- Holds a 4 mm felt against the end of a milling machine's saddle. The felt wipes the dovetail that the saddle slides on, and this plate keeps chips off the felt.
- Datum: middle of the dovetail's top face; y across, z up, mm.
- Dovetail: y ±100 at z 0, narrowing at 55 degrees to ±79 at z -30, where flat shoulders run outward. The plate must not touch any of it.
- The saddle's end face is free for y ±145 and up to z 22.
- The saddle slides 305 mm. The only loads are chips and a hand that brushes past when cleaning.
- Oil and iron dust.
- Two per machine, 5,000 a year.

This is a flat cover with a dovetail-shaped notch, so I cut it by laser from 1.5 mm DC01 sheet and need no press tool.

The notch stays about 0.5 mm clear of the dovetail's top and flanks, and the lower edge runs 0.5 mm above the shoulders. Only the felt touches the way, while the plate still stops coarse chips. It reaches y ±134 and z 17, inside the free face.

Four M5 clearance holes at y ±45 and ±120, all at z 9, clamp the felt along its length; they sit above the notch, where the plate is continuous. Because a hand meets the outer face, its edges get a 0.5 mm chamfer. Blackening gives the oily sheet a thin protective finish.

The model, in OpenSCAD:

```openscad
// Saddle wiper plate, drawn flat: x runs across and y up from the middle of the
// dovetail's top face; z runs from the felt (0) to the outer face.

$fn = 96;

CLEAR = 5.5;  // clearance hole for an M5 screw
EDGE_BREAK = 0.5;
WAY_H = 30;
WAY_ANGLE = 55;
WAY_SLOPE = 1 / tan(WAY_ANGLE);
KNEE_WAY = 79;
SADDLE_WIPER_SCREWS = [for (x = [-120, -45, 45, 120]) [x, 9]];
WIPER_T = 1.5;

gap = 0.5;
half_width = 134;
top = 17;
corner = 5;
bottom = gap - WAY_H;
eps = 0.01;

function way_half(root, height) = root + height * WAY_SLOPE;

// Outside of the plate, with its two upper corners rounded
module blank_outline() {
    hull() {
        for (side = [-1, 1])
            translate([side * (half_width - corner), top - corner])
                circle(corner);
        translate([-half_width, bottom])
            square([2 * half_width, top - corner - bottom]);
    }
}

// Dovetail way with its running gap, carried on below the plate
module way_outline(below = 5) {
    upper = way_half(KNEE_WAY, WAY_H) + 2 * gap;
    lower = way_half(KNEE_WAY, -below) + 2 * gap;
    polygon([
        [-lower, bottom - below],
        [lower, bottom - below],
        [upper, gap],
        [-upper, gap]
    ]);
}

// Plate with the edges of its outer face broken
module blank(thickness, edge) {
    hull() {
        linear_extrude(thickness - edge)
            blank_outline();
        translate([0, 0, thickness - eps])
            linear_extrude(eps)
                offset(delta = -edge)
                    blank_outline();
    }
}

// Cutter for the way: straight through, then flared at the outer face to break the edge
module way_cut(thickness, edge) {
    translate([0, 0, -eps])
        linear_extrude(thickness + 2 * eps)
            way_outline();
    hull() {
        translate([0, 0, thickness - edge])
            linear_extrude(eps)
                way_outline();
        translate([0, 0, thickness + eps])
            linear_extrude(eps)
                offset(delta = edge + eps)
                    way_outline();
    }
}

module screw_holes(places, d, depth) {
    for (p = places)
        translate([p[0], p[1], -eps])
            cylinder(d = d, h = depth + 2 * eps);
}

difference() {
    blank(WIPER_T, EDGE_BREAK);
    way_cut(WIPER_T, EDGE_BREAK);
    screw_holes(SADDLE_WIPER_SCREWS, CLEAR, WIPER_T);
}
```
